A vertical lead screw moves the door of a delivery robot. Each end runs in a 608 ball bearing (8 x 22 x 7), and each bearing needs a holder on top of a horizontal steel sheet 2 thick. The sheet's top is the datum, and the screw's axis is the centre. The sheet has an 18 mm hole there and can be drilled round it; it is reached from below. The screw's journal is 8 across and passes through both bearings, ending 8 above the datum at the upper one.

Room is tightest at the upper end: 9.5 high and 42 across, between ribs of a cover. The lower bearing also takes the door's thrust, at most 100 N up or down, at 540 rpm. The air is dry and indoors. With two in each robot, we need 6,000 a year, all alike.

The bearing is caught between the sheet and a lip. Its outer ring stands on the sheet round the 18 mm hole, and the housing covers it from above. A seat 7 deep and a lip of 1.5 make 8.5 in height, inside the 9.5 available.

The lip's bore is 18, so it holds the outer ring by 2 all round and clears the inner one. An upward thrust of 100 N shears it with 100/(π x 22 x 1.5) = 1 MPa.

Three M3 threads on a circle of 30 take screws from below. With an outside of 38, they leave 2.5 of metal both toward the seat and toward the rim.

The housing is turned from 6061-T6 bar. Seat and mounting face are cut in one chucking, so the bearing stands square to the sheet. The seat is H7. A chamfer of 0.5 leads the bearing in.

CAD program (build123d, mm):

```python
"""Bearing housing."""

import math
from build123d import *

BEARING_D, BEARING_W = 22, 7  # 608
HOUSING_D, HOUSING_H, HOUSING_MOUTH, HOUSING_PCD = 38, 8.5, 18, 30
LOW = (Align.CENTER, Align.CENTER, Align.MIN)
CUT = Mode.SUBTRACT


def at_z(z):
    return Plane.XY.offset(z)


def outline(plane, points, radius=0, grow=0):
    """A polygon, with its corners rounded or its sides moved outward."""
    area = sum(a[0] * b[1] - a[1] * b[0] for a, b in zip(points, [*points[1:], points[0]]))
    with BuildSketch(plane) as sketch:
        Polygon(*(points if area > 0 else points[::-1]), align=None)
        if grow:
            offset(amount=grow, kind=Kind.INTERSECTION)
        if radius:
            fillet(sketch.vertices(), radius)
    return sketch.sketch


def discs(plane, centres, diameter):
    with BuildSketch(plane) as sketch:
        with Locations(*centres):
            Circle(diameter / 2)
    return sketch.sketch


def half_section(*steps, bore=0):
    """For a revolve about z: steps of (diameter, from, to)."""
    rim = [(d / 2, z) for d, z0, z1 in steps for z in (z0, z1)]
    return outline(Plane.XZ, [(bore / 2, rim[0][1]), *rim, (bore / 2, rim[-1][1])])


def ring(centre, diameter, count, start):
    turns = [math.radians(start + k * 360 / count) for k in range(count)]
    return [(centre[0] + diameter / 2 * math.cos(a), centre[1] + diameter / 2 * math.sin(a)) for a in turns]


with BuildPart() as housing:
    revolve(half_section((HOUSING_D, 0, HOUSING_H), bore=HOUSING_MOUTH), Axis.Z)
    Cylinder(BEARING_D / 2, BEARING_W, align=LOW, mode=CUT)  # H7 seat of a 608 bearing
    chamfer(housing.edges().filter_by(GeomType.CIRCLE).group_by(Axis.Z)[0], 0.5)
    extrude(discs(at_z(0), ring((0, 0), HOUSING_PCD, 3, 0), 3), HOUSING_H, mode=CUT)

result = housing.part
```
